Two of these, back to back, enclose the ends of a compressor's motor: 60,000 a year. Measured outwards from the pump's middle along the level shaft, each holds a 136 mm stator ending at 45 mm, with four M5 ties on a 76 mm radius at 32° to the horizontal; a 47 × 14 mm bearing and 2 mm spacer from 68 mm; and at 96 mm an upright 71 mm cylinder, its foot 71 mm above the shaft, below an 83 × 100 mm valve plate seated at 86 mm by M6 screws on 70 × 84 mm. Further out turn a 40 mm radius counterweight, whose set screw a key must reach from the side at 111.5 mm, level with the shaft, and a 110 mm fan, behind a guard held by two M3 screws at 144.5 mm; M6 mounts sit at 126 mm, 91 mm apart, 68 mm below the shaft, with an M4 earth screw midway between them, and an M12 cable gland enters from below at 70 mm. Gas lifts the head with 3.5 kN, and fan air must cool everything.

So many fits in one body, 60,000 times a year, call for a die casting in A380. Machined are the stator's register at 135.92 mm for a press fit, the bearing seat at 47.02 mm so that the ring slides in, the deck and its air slot, the cylinder seat, tie holes and threads.

A 4 mm wall carries the bearing. Six 21 mm holes in it pass the fan's air on to the windings. The cylinder stands on four corner ribs in a 75.6 mm square shaft, so air also rises round it. A notch in the outer end lets the rod in.

The 3.5 kN goes through four M6 threads, 0.9 kN each, cut 17 mm deep in posts beside the cylinder.

The tie lugs lie outside the stator's 68 mm radius and so overhang it; the ties must be tightened lightly. Gussets stiffen the foot above the two mounts. The fan runs with about 6 mm of clearance.

CAD program (CadQuery, mm):

```python
"""Crankcase."""

from math import cos, radians, sin
import cadquery as cq

CYLINDER_X = 96
SLEEVE_D = 71
SLEEVE_SEAT = 71
DECK = 86
BLOCK = (83, 100)  # cylinder block in plan: along x, along y
STATOR_D, STATOR_X, FLANGE_X, LUG_X, CASE_R, CASE_END = 136, 45, 41, 54, 65, 149.5
MAIN_D, MAIN_X, MAIN_W = 47, 68, 14  # a 6204 bearing
MAIN_SEAT, REGISTER = MAIN_D + 0.02, STATOR_D - 0.08  # the outer rings slide in (H7); the stator is a press fit
SHIM_T = 2  # the right bearing is bonded against a shim and locates the shaft; the left one floats on a wave washer of this height
SEAT_W = MAIN_W + SHIM_T
GLAND_X, GLAND_Z = 70, -68  # the pad for a cable gland, clear of the windings
SET_X = 111.5
MOUNT_X = 126
MOUNT_Y = 45.5
SOLE = -68
GRILLE_SCREW = 144.5
TIE_BOLTS = [(s * 76 * cos(radians(32)), t * 76 * sin(radians(32))) for s in (1, -1) for t in (1, -1)]
HEAD_SCREWS = [(s * 35, t * 42) for s in (1, -1) for t in (1, -1)]
STOCK = 0.5  # machining allowance on castings


def outline(*corners):
    """A sketch through the corners; a third number rounds that corner."""
    points = [c[:2] for c in corners]
    sketch = cq.Sketch().polygon(points + points[:1])
    for x, y, *radius in corners:
        if radius:
            sketch = sketch.vertices(cq.selectors.NearestToPointSelector((x, y, 0))).fillet(radius[0]).reset()
    return sketch


def rounded(w, h, r, *points):
    """Rectangles with rounded corners, centred on the points."""
    return cq.Sketch().push(points).rect(w, h).reset().vertices().fillet(r)


def turned(*corners, arc=360):
    """Revolves an outline of (radius, height) about the x axis, from +y on."""
    return cq.Workplane("YX").placeSketch(outline(*corners)).revolve(arc, (0, 0, 0), (0, 1, 0))


def facing_down(x, z):
    return cq.Workplane(cq.Plane(origin=(x, 0, z), xDir=(1, 0, 0), normal=(0, 0, -1)))


def above(z):
    """All that is to be milled off over a height."""
    return cq.Workplane("XY", origin=(CYLINDER_X, 0, z)).rect(200, 200).extrude(20)


CRANK_ROOM = [(0, 86.5), (27.7, 86.5), (28, 80, 1.5), (60.2, 80, 1.5), (61.5, CASE_END), (0, CASE_END)]
MOTOR_ROOM = [(0, FLANGE_X), (STATOR_D / 2 + 0.6, FLANGE_X), (STATOR_D / 2 - 0.4, FLANGE_X + 1.5), (STATOR_D / 2 - STOCK, STATOR_X - 0.4), (66.4, STATOR_X - 0.4), (66, 53), (60.3, 61),
              (59.8, 76, 1.5), (28, 76, 1.5), (27.7, MAIN_X), (MAIN_D / 2 + 1, MAIN_X), (MAIN_D / 2 - 0.3, MAIN_X + 2.2), (MAIN_D / 2 - 0.7, 83.6),
              (19, 83.6), (18.8, 86.5), (0, 86.5)]  # both seats have a lead-in
MOUNTS = [(0, MOUNT_Y), (0, -MOUNT_Y)]
NOTCH = [(-20, 55), (20, 55), (21, 66), (33, 79), (33.5, DECK + 1), (-33.5, DECK + 1), (-33, 79), (-21, 66)]  # lets the rod in
VENT_X, VENT_L, VENT_H = -40, 66, 6  # the slot under the valve plate on the motor's side


def tower_room():
    """The air shaft round the cylinder, with four ribs for it to stand on and the notches in the deck."""
    room = facing_down(CYLINDER_X, DECK + 1).placeSketch(rounded(75.6, 75.6, 8, (0, 0))).extrude(45, taper=1.4)
    ribs = (
        cq.Workplane("XY", origin=(CYLINDER_X, 0, 40))
        .polarArray(44, 45, 360, 4)
        .rect(24, 5.6)
        .extrude(SLEEVE_SEAT + 3 - 40, taper=1.4)
    )
    rod_notch = cq.Workplane("YZ", origin=(130, 0, 0)).polyline(NOTCH).close().extrude(CASE_END - 130)
    side_notches = (
        cq.Workplane("XZ", origin=(CYLINDER_X, 51, 0))
        .placeSketch(outline((-27, 79, 2), (27, 79, 2), (27.5, DECK + 1), (-27.5, DECK + 1)))
        .extrude(102)
    )
    return (
        room.cut(ribs)
        .cut(turned((0, 50), (72, 50), (64, 62), (64, 80), (0, 80)))
        .union(rod_notch)
        .union(side_notches)
    )


def crankcase_casting():
    sole = cq.Workplane("XY", origin=(MOUNT_X, 0, SOLE))
    foot = [(-11.7, 0), (-9.5, -55, 9), (9.5, -55, 9), (11.7, 0), (9.5, 55, 9), (-9.5, 55, 9)]
    part = sole.placeSketch(outline(*foot)).extrude(14)
    part = part.intersect(
        cq.Workplane("YZ")
        .polyline([(-60, SOLE), (60, SOLE), (60, -57), (0, -54.5), (-60, -57)])
        .close()
        .extrude(CASE_END)
    )
    part = part.cut(sole.pushPoints(MOUNTS).circle(2.3).extrude(10, taper=3))
    part = part.cut(sole.placeSketch(rounded(15, 28, 3, (0, 26), (0, -26))).extrude(14, taper=3))

    gussets = (
        cq.Workplane("XZ")
        .pushPoints([(MOUNT_X - 8, -49), (MOUNT_X + 8, -49)])
        .rect(5, 22)
        .extrude(44, taper=1)
        .mirror("XZ", union=True)
    )
    case = turned((0, FLANGE_X), (70.7, FLANGE_X), (71, LUG_X), (CASE_R - 1, 62), (CASE_R - 1, 122), (CASE_R, 122.5), (CASE_R, CASE_END), (0, CASE_END))
    gland_pad = cq.Workplane("XY", origin=(GLAND_X, 0, GLAND_Z)).circle(9).extrude(7, taper=-5)
    part = part.union(gussets).union(case).union(gland_pad)

    for start in (-9, 171):  # pads round the holes for the set screw's key
        pad = turned((60, 104), (CASE_R, 104.5), (CASE_R, 123), (60, 123), arc=18)
        part = part.union(pad.rotate((0, 0, 0), (1, 0, 0), start))

    lugs = (
        cq.Workplane(cq.Plane(origin=(LUG_X, 0, 0), xDir=(0, -1, 0), normal=(-1, 0, 0)))
        .pushPoints(TIE_BOLTS)
        .circle(8)
        .extrude(11, taper=2)
    )
    # cylinder block, then its deck, ribs and posts
    block = (
        cq.Workplane("XZ", origin=(CYLINDER_X, 0, 0))
        .pushPoints([(0, 65)])
        .rect(BLOCK[0], 50)
        .extrude(41, taper=1)
        .pushPoints([(0, 82)])
        .rect(BLOCK[0], 16)
        .extrude(BLOCK[1] / 2, taper=1)
        .pushPoints([(-23, 55), (0, 55), (23, 55)])
        .rect(4.8, 50)
        .extrude(BLOCK[1] / 2, taper=1)
        .pushPoints([(-35, 76), (35, 76)])
        .rect(13, 30)
        .extrude(BLOCK[1] / 2, taper=1)
        .mirror("XZ", union=True)
    )
    part = part.union(lugs).union(block).cut(above(DECK + STOCK))

    for room in (CRANK_ROOM, MOTOR_ROOM):
        part = part.cut(turned(*room))
    part = part.cut(tower_room())

    # cooling air for the windings
    part = part.cut(
        cq.Workplane("YZ", origin=(75, 0, 0)).polarArray(44, 0, 360, 6).circle(10.5).extrude(6, taper=3)
    )
    side = cq.Workplane("XZ", origin=(0, 72, 0))
    for opening in (
        side.placeSketch(rounded(10, 38, 4.5, (91, 0))).extrude(16, taper=3),
        side.pushPoints([(SET_X, 0)]).circle(5.5).extrude(16, taper=3),
        side.placeSketch(rounded(6, 17, 2.5, (58.5, -20), (58.5, 0), (58.5, 20))).extrude(22, taper=1.5),
    ):
        part = part.cut(opening).cut(opening.mirror("XZ"))

    part = part.cut(
        facing_down(CYLINDER_X, DECK + STOCK).pushPoints(HEAD_SCREWS).circle(2.35).extrude(20.5, taper=2.2)
    )
    return part.cut(
        cq.Workplane("YZ", origin=(LUG_X - 11, 0, 0)).pushPoints(TIE_BOLTS).circle(2.6).extrude(11, taper=3)
    )


def tapped(d, drill, thread, depth):
    """A blind tapped hole, down from z = 0."""
    return (
        cq.Workplane("XZ")
        .polyline([(0, 0), (d / 2, 0), (d / 2, -thread), (drill / 2, -thread), (drill / 2, -depth), (0, -depth - 0.3 * drill)])
        .close()
        .revolve(360, (0, 0, 0), (0, 1, 0))
    )


part = crankcase_casting().cut(above(DECK))
part = part.cut(cq.Workplane("YZ", origin=(FLANGE_X, 0, 0)).circle(REGISTER / 2).extrude(STATOR_X - FLANGE_X))
part = part.cut(cq.Workplane("YZ", origin=(MAIN_X, 0, 0)).circle(MAIN_SEAT / 2).extrude(SEAT_W))
part = part.cut(cq.Workplane("XY", origin=(GLAND_X, 0, GLAND_Z)).circle(6).extrude(9))  # M12 x 1.5
part = part.cut(cq.Workplane("XY", origin=(CYLINDER_X, 0, SLEEVE_SEAT)).circle((SLEEVE_D + 0.1) / 2).extrude(5))
part = part.cut(
    cq.Workplane("XY", origin=(CYLINDER_X + VENT_X, 0, DECK - VENT_H))
    .placeSketch(rounded(12, VENT_L, 5.99, (0, 0)))
    .extrude(VENT_H)
)
for x, y in HEAD_SCREWS:
    part = part.cut(tapped(6, 5, 17, 21).translate((CYLINDER_X + x, y, DECK)))
part = part.cut(
    cq.Workplane("YZ", origin=(FLANGE_X, 0, 0)).pushPoints(TIE_BOLTS).circle(2.75).extrude(LUG_X - FLANGE_X)
)
# M6 mounts, M4 earth
part = part.cut(cq.Workplane("XY", origin=(MOUNT_X, 0, SOLE)).pushPoints(MOUNTS).circle(3).extrude(12.5))
part = part.cut(cq.Workplane("XY", origin=(MOUNT_X, 0, SOLE)).circle(2).extrude(12.5))
part = part.cut(cq.Workplane("XZ", origin=(GRILLE_SCREW, CASE_R + 1, 0)).circle(1.5).extrude(2 * (CASE_R + 1)))  # M3

result = part
```
